A welding robot's turning column carries its wire supply on this bracket. The column offers a flat upright pad, about 89 mm wide by 77 mm high, with four M8 threads spaced 40 mm across and 44 mm in height; the centre of the threads and the pad's face are the datum. The spool's axis lies 156 mm behind and 125 mm above, pointing outward, and its spindle takes three M8 screws on a 76 mm circle. Spool, hub and cover weigh 17.2 kg, centred about 62 mm outside the bracket, and feel up to 15 m/s² sideways as the column swings. The cover's radius is 163 mm. The wire leaves upward into an M16 conduit coupling, 254 mm behind the datum and 68 mm out from the pad, above the cover. Spatter falls on it. Plan for 400 a year.

The spool needs an upright plate and the conduit a level one, so a single sheet with one bend does both. Laser cutting and a press brake need no special tools.

A strip 99 mm wide runs diagonally from the pad to the spindle and up to the shelf. In 6.35 mm sheet its modulus against sideways bending is 99 × 6.35²/6 = 665 mm³. The overhung weight gives 17.2 × 9.81 × 0.062 = 10.5 N m and the swing 17.2 × 15 × 0.20 = 52 N m. Together that is about 93 MPa, roughly a quarter of the yield point of S355, which leaves a reserve for abrupt stops.

The bend has a 10 mm inside radius. The shelf's underside lies about 17 mm above the spool cover, and its 16.5 mm hole takes the conduit coupling. Free corners are rounded, the edges are broken on a mill because the piece is too long for the tumbler, and it is powder coated.

The part in build123d (millimetres):

```python
"""Spool bracket, where it sits on the robot: x points forward, y outward from the pad and z up.

The origin is on the column's turning axis at floor level; the datum, the centre of the pad's four threads, is at (-48, 212, 242).
"""

from math import acos, atan2, cos, hypot, pi, radians, sin
from build123d import *

X, Y, Z = Vector(1, 0, 0), Vector(0, 1, 0), Vector(0, 0, 1)
HEAVY = 6.35
CLEAR = {3: 3.4, 4: 4.5, 5: 5.5, 6: 6.6, 8: 9, 10: 11, 12: 13.5, 14: 15.5, 16: 18}


def polar(r, angle, x=0, y=0):
    return x + r * cos(radians(angle)), y + r * sin(radians(angle))


def circle_of(pcd, count, start=0):
    return [polar(pcd / 2, start + 360 * k / count) for k in range(count)]


def corners(w, h, x=0, y=0):
    return [(x + w / 2, y - h / 2), (x + w / 2, y + h / 2), (x - w / 2, y + h / 2), (x - w / 2, y - h / 2)]


SPOOL_PAD_Y, SPOOL_PAD_BOLTS = 212, corners(40, 44, -48, 242)
SPOOL_BEND = 10
SPOOL_AT = (-204, 367)
SPOOL_ARM = [(-351, 537), (-351, 445), (-110, 204), (-10, 204), (-10, 280), (-46, 280), (-251, 485), (-251, 537)]
SPOOL_ARM_TOP, SPOOL_SHELF, CONDUIT_AT = SPOOL_ARM[0][1] + SPOOL_BEND + HEAVY, 110, (-302, 280)
SPOOL_SCREWS = circle_of(76, 3, 75)


def across(way):
    """The two axes in which spots are given on a face that looks along way."""
    return (Y, Z) if way.X else (X, Z) if way.Y else (X, Y)


def spot(way, level, at=(0, 0)):
    u, v = across(way)
    return u * at[0] + v * at[1] + Vector(abs(way.X), abs(way.Y), abs(way.Z)) * level


def shifted(spots, x, y):
    return [(a + x, b + y) for a, b in spots]


def tangents(circles):
    """For each circle: where the outline comes on, its middle, and where it goes off."""
    turns = [atan2(y1 - y0, x1 - x0) - acos((r0 - r1) / hypot(x1 - x0, y1 - y0)) for (x0, y0, r0), (x1, y1, r1) in zip(circles, circles[1:] + circles[:1])]
    arcs = []
    for (x, y, r), on, off in zip(circles, turns[-1:] + turns, turns):
        sweep = (off - on) % (2 * pi) - (2 * pi if r < 0 else 0)
        arcs.append([(x + r * cos(a), y + r * sin(a)) for a in (on, on + sweep / 2, off)])
    return arcs


def outline(circles):
    if len(circles) == 1:
        return Face(Wire.make_circle(circles[0][2])).translate(circles[0][:2])
    arcs = tangents(circles)
    return Face(Wire([e for arc, after in zip(arcs, arcs[1:] + arcs[:1]) for e in (Edge.make_three_point_arc(*arc), Edge.make_line(arc[2], after[0]))]))


def polygon(points):
    return Face(Wire.make_polygon(points))


def eased(points, r, keep=()):
    """A polygon with its corners rounded, but for those in keep."""
    face = polygon(points)
    return face.fillet_2d(r, [v for v in face.vertices() if not any(hypot(v.X - x, v.Y - y) < 0.01 for x, y in keep)])


def round_body(points, way=Z, at=(0, 0)):
    """The section (radius, level), turned about the axis through at."""
    return Solid.revolve(polygon([spot(way, level, (at[0] + r, at[1])) for r, level in points]), 360, Axis(spot(way, 0, at), way))


def rod(d, start, end, way=Z, at=(0, 0), bore=0):
    return round_body([(bore / 2, start), (d / 2, start), (d / 2, end), (bore / 2, end)], way, at)


def slab(x0, x1, y0, y1, z0, z1):
    return Solid.make_box(x1 - x0, y1 - y0, z1 - z0, Plane((x0, y0, z0)))


def blank(shape, holes=(), cutouts=()):
    """A flat in its own x and y: the outline, less round holes (spots, diameter) and other cut-outs."""
    with BuildSketch() as flat:
        add(outline(shape) if isinstance(shape, list) else shape)
        for spots, d in holes:
            with Locations(*spots):
                Circle(d / 2, mode=Mode.SUBTRACT)
        for cutout in cutouts:
            add(outline(cutout), mode=Mode.SUBTRACT)
    return flat.sketch.face()


def sheet_bend(gauge, radius, start, end, y, z, way=1):
    """A quarter bend along x from a sheet whose inner face is at y, leaving its upper edge (way -1: its lower) at height z, over toward +y."""
    ring = rod(2 * (radius + gauge), start, end, X, (y + radius, z), 2 * radius)
    return ring & slab(start, end, y - gauge, y + radius, *sorted((z, z + way * (radius + gauge))))


SPOOL_Y = SPOOL_PAD_Y + HEAVY


def spool_arm_side():
    return blank(eased(SPOOL_ARM, 6, [SPOOL_ARM[0], SPOOL_ARM[-1]]), [(SPOOL_PAD_BOLTS, CLEAR[8]), (shifted(SPOOL_SCREWS, *SPOOL_AT), CLEAR[8])])


def spool_arm_shelf():
    points = [(SPOOL_ARM[0][0], SPOOL_Y + SPOOL_BEND), (SPOOL_ARM[-1][0], SPOOL_Y + SPOOL_BEND), (SPOOL_ARM[-1][0], SPOOL_PAD_Y + SPOOL_SHELF), (SPOOL_ARM[0][0], SPOOL_PAD_Y + SPOOL_SHELF)]
    return blank(eased(points, 10, points[:2]), [([CONDUIT_AT], 16.5)])


with BuildPart() as bracket:
    extrude(Plane.XZ.offset(-SPOOL_Y) * spool_arm_side(), HEAVY, dir=-Y)
    add(sheet_bend(HEAVY, SPOOL_BEND, SPOOL_ARM[0][0], SPOOL_ARM[-1][0], SPOOL_Y, SPOOL_ARM[0][1]))
    extrude(Plane.XY.offset(SPOOL_ARM_TOP - HEAVY) * spool_arm_shelf(), HEAVY, dir=Z)

result = bracket.part
```
